Muscle electrodes in an arm prosthesis must follow the skin, yet sweat may not pass them into the electronics. Each electrode is 27 × 18 mm with 2 mm corners. Taking its contact face as z 0 and z away from the skin, its body runs from z 0.5 to 10. The socket round it has a recess of 39.4 × 30.4 mm from z 2.6 to 4, which flares toward the limb, then a shelf from z 4 to 5.5 with a window of 29.6 × 20.6 mm. We need a mount between the two, 100 a year, that lets the electrode give 1 mm at roughly 6 N and then stops it. A silicone liner slides across it each time the arm is put on, so nothing may catch.

One soft piece can be mount, spring and seal together. It is pressed in nitrile rubber of 30 Shore A, in a simple mould that opens along z.

A sleeve 1 mm thick is bonded round the electrode up to z 6.5, and runs in the window with 0.3 mm a side. The rim, 39 × 30 mm outside, is bonded in the recess and closes it. Between them the rubber thins to a web of about 0.8 mm at the rim, which bends when the skin pushes. The 6 N is an estimate to be tested, and hardness is the way to tune it.

A collar round the sleeve ends at z 3, 1 mm short of the shelf, and is 0.9 mm wider than the window on each side. It therefore lands after 1 mm and spares the web. The face slopes from z 0.5 at the electrode to 2.6 at the rim, so the liner rides up it, and the contacts stand 0.5 mm proud.

CAD program (FreeCAD, mm):

```python
"""Electrode frame. Soft rubber, 30 Shore A. Its sleeve is bonded round the electrode and runs in the socket's window, its rim is bonded in the socket's recess and seals it.
The liner slides up its sloping face. Its thin web lets the electrode give 1 with the skin, at about 6 N, until the collar lands"""

import math

import FreeCAD as App
import Part
from FreeCAD import Vector

ELECTRODE = (27, 18, 10)
FRAME_STEPS, FRAME_Z = (1, 2.2, 4, 6), (0.5, 2.6, 4, 6.5)  # an electrode's rubber frame: how far sleeve, collar, web and rim reach round it; heights of its face, rim, seat and sleeve
FRAME_GIVE = 1


def round_electrode(margin, z):
    """The electrode's outline, grown by margin."""
    x, y, r = ELECTRODE[0] / 2 + margin, ELECTRODE[1] / 2 + margin, 2 + margin
    corners = [(x - r, y - r, 0), (r - x, y - r, 90), (r - x, r - y, 180), (x - r, r - y, 270)]
    arcs = []
    for cx, cy, start in corners:
        angles = [math.radians(start + turn) for turn in (0, 45, 90)]
        arcs.append([Vector(cx + r * math.cos(a), cy + r * math.sin(a), z) for a in angles])
    edges = []
    for i, points in enumerate(arcs):
        edges.append(Part.Arc(*points).toShape())
        edges.append(Part.LineSegment(points[2], arcs[(i + 1) % 4][0]).toShape())
    return Part.Wire(edges)


def prism(margin, start, end):
    return Part.Face(round_electrode(margin, start)).extrude(Vector(0, 0, end - start))


(sleeve, collar, web, rim), (face, lip, seat, end) = FRAME_STEPS, FRAME_Z
part = Part.makeLoft([round_electrode(reach, z) for z, reach in ((face, 0.5), (lip, rim), (seat, rim))], True, True)
part = part.cut(prism(web, lip, seat))
part = part.fuse(prism(collar, lip, seat - FRAME_GIVE)).removeSplitter()
part = part.fuse(prism(sleeve, lip, end)).removeSplitter()
part = part.cut(prism(0, 0, end)).removeSplitter()

result = part
Part.show(result)
```
